We need the yoke that joins three transformer legs at top and bottom and carries their flux from one to the next. Each leg is 60 mm wide and 76 mm thick, and peaks at 1.42 T at 60 Hz. Core loss and hum must stay low.

Datum: x = 0 on the centre leg's axis; z = 0 at the edge facing the coils, positive away from them.

- Legs: axes at x 0 and ±120. Their ends will be cut to match your joint.
- Coils end at z −7.
- Steel clamps press on both broad faces from z 16 outward, at 0.5 MPa.
- Clamp bolts, 8 mm thick, pass at x ±158, z 38.

The top yoke goes in last, after the coils. The core is varnished and baked. Two per transformer, 1,000 a year.

The yoke carries the full flux of an outer leg, so it gets the same section: 60 mm high and 76 mm thick, at the same 1.42 T.

Grain-oriented steel carries flux well only along its grain. A square joint would force the flux across the grain at the corners, so the strip is sheared at 45°. The yoke is 300 mm long outside and 180 mm inside, with a V cut for the centre leg.

The material is 0.3 mm coated strip, stacked and varnished after clamping. The joints shift 4 mm to either side in turn, so they lap by 8 mm and no gap runs straight through the stack. The steps are shown as eight packets; in the shop they change every second sheet. Loose sheets also let the top yoke be laced in over the finished coils. There are no bolt holes to narrow the flux path.

The part in build123d (millimetres):

```python
"""Core yoke, drawn the other way up from the brief: z = 0 is the outer edge, and the edge at z = 60 faces the coils."""

from build123d import *

LEG_W = 60
STACK = 76
LEG_PITCH = 120
LAP, PACKETS = 8, 8  # the mitres overlap; they change sides every second sheet and are drawn as eight packets
CORE_L = 2 * LEG_PITCH + LEG_W


def laminated(sheet):
    """Packets of sheets, pushed to one end and the other in turn; `sheet` gives the corners for a shift."""
    with BuildPart() as stack:
        for k in range(PACKETS):
            with BuildSketch(Plane.XZ.offset(STACK * (k / PACKETS - 0.5))):
                Polygon(*sheet((-1) ** k * LAP / 2), align=None)
            extrude(amount=STACK / PACKETS)
    return stack.part


end, vee = CORE_L / 2, LEG_W / 2

result = laminated(lambda s: [(-end - s, 0), (end - s, 0), (end - LEG_W - s, LEG_W), (vee - s, LEG_W), (0, vee + s),
                            (s - vee, LEG_W), (LEG_W - end - s, LEG_W)])
```
